Inside the hollow first link of a robot arm, two upright stop bars need a second hold above the link's floor. Measured from the link's root, the bars stand at 659 mm, 68 mm to each side of the centre line; they are 31.75 mm square and turned 46° to it, in opposite senses. The side walls are 190.5 mm apart, and a cross wall ends at 620 mm; at the level of this hold a window leaves only 35 mm of it beside each side wall. When the second link runs into a stop, one bar presses sideways with up to 22 kN at the level of this hold, 90 mm above the link's underside. The space is closed and dry after welding, and 150 links are built a year.

The hold only has to pass a sideways push into the link's walls, so a flat plate across the whole width does it. It is S235, laser-cut, and is welded to both side walls and, on either side of the window, to the cross wall.

The bar bears on one edge of its hole. At 4.76 mm thickness that is 22,000 / (31.75 × 4.76) = 146 MPa, below the 235 MPa yield. A 2.5 mm sheet would see 277 MPa and give way.

The two square holes are 0.6 mm larger than the bars, so that these slide through the link's floor and this plate before they are welded. Turned by 46°, the holes come within about 4 mm of the side walls, whose welds back the narrow strip that is left. The plate starts at the cross wall and is 85 mm long, which leaves more than 20 mm of steel beyond the holes.

The part in FreeCAD (millimetres):

```python
"""Stop plate. x is measured from the link's root; z = 0 is the plate's own underside, 90 above the link's."""

import FreeCAD as App
import Part
from FreeCAD import Vector

FORE_T = 3.42
ARM_T = 4.76
PLATE_12 = 12.7
PLATE_16 = 15.88
PLATE_19 = 19.05
LINK_1 = 1200
STOP_PLAY = 0.6
BUFFERS = {"slew": (30, 25), "elbow": (40, 40)}
SEAT_CUT = 1
TUBE_X = 355.6
BLOCK_H = 55
PAD_SEAT = 3
RAIL_X = TUBE_X / 2 + PLATE_12 - PAD_SEAT
CARRIAGE_X = RAIL_X + BLOCK_H - SEAT_CUT
ROOT_SEAT = PLATE_19 - SEAT_CUT
ROOT_X = CARRIAGE_X + ROOT_SEAT + PLATE_16
ARM_W = 190.5
ARM_L = LINK_1 - ROOT_X
ARM_STOP_ANGLE = 136
ARM_STOP_R = 238
ARM_STOP_W = 31.75
STOP_PLATE_L = 85
DIAPHRAGMS = {"root": 320, "middle": 615}  # from the root; the second backs the stop plate
FORE_W = 152.4
Z = Vector(0, 0, 1)


ARM_STOPS = [App.Placement(Vector(ARM_L, 0, 0), App.Rotation(Z, way * ARM_STOP_ANGLE))
             * App.Placement(Vector(ARM_STOP_R, way * (FORE_W / 2 + FORE_T + BUFFERS["elbow"][1] + ARM_STOP_W / 2), 0),
                             App.Rotation(Z, -90 * way))
             for way in (-1, 1)]


def stop_holes():
    """Square holes for the elbow's two stops."""
    side = ARM_STOP_W + STOP_PLAY
    hole = Part.makeBox(side, side, ARM_T, Vector(STOP_PLAY / 2 - side / 2, -side / 2, 0))
    return [hole.transformed(stop.toMatrix()) for stop in ARM_STOPS]


start = DIAPHRAGMS["middle"] + ARM_T
plate = Part.makeBox(STOP_PLATE_L, ARM_W, ARM_T, Vector(start, -ARM_W / 2, 0))
for hole in stop_holes():
    plate = plate.cut(hole)

result = plate
Part.show(result)
```
